A drone's compass sits on top of a thin mast, away from the currents in the frame. This part joins the mast to the upper deck.

Requirements, with heights from the deck's top:

- Mast: aluminium rod, 4.5 mm in diameter, upright, its lower end at 11 mm. It is bonded in.
- Deck: 1.6 mm thick, with four M3 nuts pressed in from below on a 19 mm circle. They reach 1.5 mm below the deck. M3 x 8 screws are fitted from above.
- The compass is about 75 mm up. A hand may catch it with 10 N sideways.
- Nothing magnetic.
- Space on the deck: 30 mm across.
- 30 a year.

Nothing magnetic and a bonded aluminium rod point to aluminium, and a round flange with a collar is a lathe job in 6061. The four screw holes follow on the mill.

The socket is 12 mm deep and 4.6 mm in diameter, which leaves 0.05 mm all round for glue. The collar is 7 mm across. With 10 N at the compass, the bending at the socket's floor is 640 N mm, and the collar there sees about 23 MPa. It widens to 10 mm where it runs into the flange.

The flange is 26 mm across, so the 5.5 mm screw heads sit fully on it and still clear the collar by 1.7 mm. Its thickness comes from the screw: 4.5 mm of flange and 1.6 mm of deck leave 1.9 mm, which passes right through the nut and shows 0.4 mm below it.

The model, in OpenSCAD:

```openscad
// Mast foot.

$fn = 96;

M3_CLEAR = 3.4;
BOND = 0.05;
MAST_D = 4.5;
FOOT_D = 26;
FOOT_T = 4.5;
FOOT_H = 23;
FOOT_SCREW_R = 9.5;
COLLAR_D = 7;
SOCKET_DEPTH = 12;
eps = 0.01;

module ring_of(radius, count, start = 0) {
    for (k = [0 : count - 1])
        rotate([0, 0, start + 360 * k / count])
            translate([radius, 0, 0])
                children();
}

// (diameter, z) of a collar and its flange, from the mouth down.
function collar_profile(d, thickness, height) = [
    [COLLAR_D - 1.2, height],
    [COLLAR_D, height - 2],
    [COLLAR_D, thickness + 1.5],
    [COLLAR_D + 3, thickness],
    [d - 1, thickness],
    [d, thickness - 0.5]
];

// Half section of a flange with a collar that takes the mast.
module socket_flange(d, thickness, height) {
    bore = MAST_D / 2 + BOND;
    floor_z = height - SOCKET_DEPTH;
    polygon(concat(
        [[0, 0], [0, floor_z], [bore, floor_z], [bore, height]],
        [for (p = collar_profile(d, thickness, height)) [p[0] / 2, p[1]]],
        [[d / 2, 0]]
    ));
}

difference() {
    rotate_extrude()
        socket_flange(FOOT_D, FOOT_T, FOOT_H);
    ring_of(FOOT_SCREW_R, 4, 45)
        translate([0, 0, -eps])
            cylinder(d = M3_CLEAR, h = FOOT_T + 2 * eps);
}
```
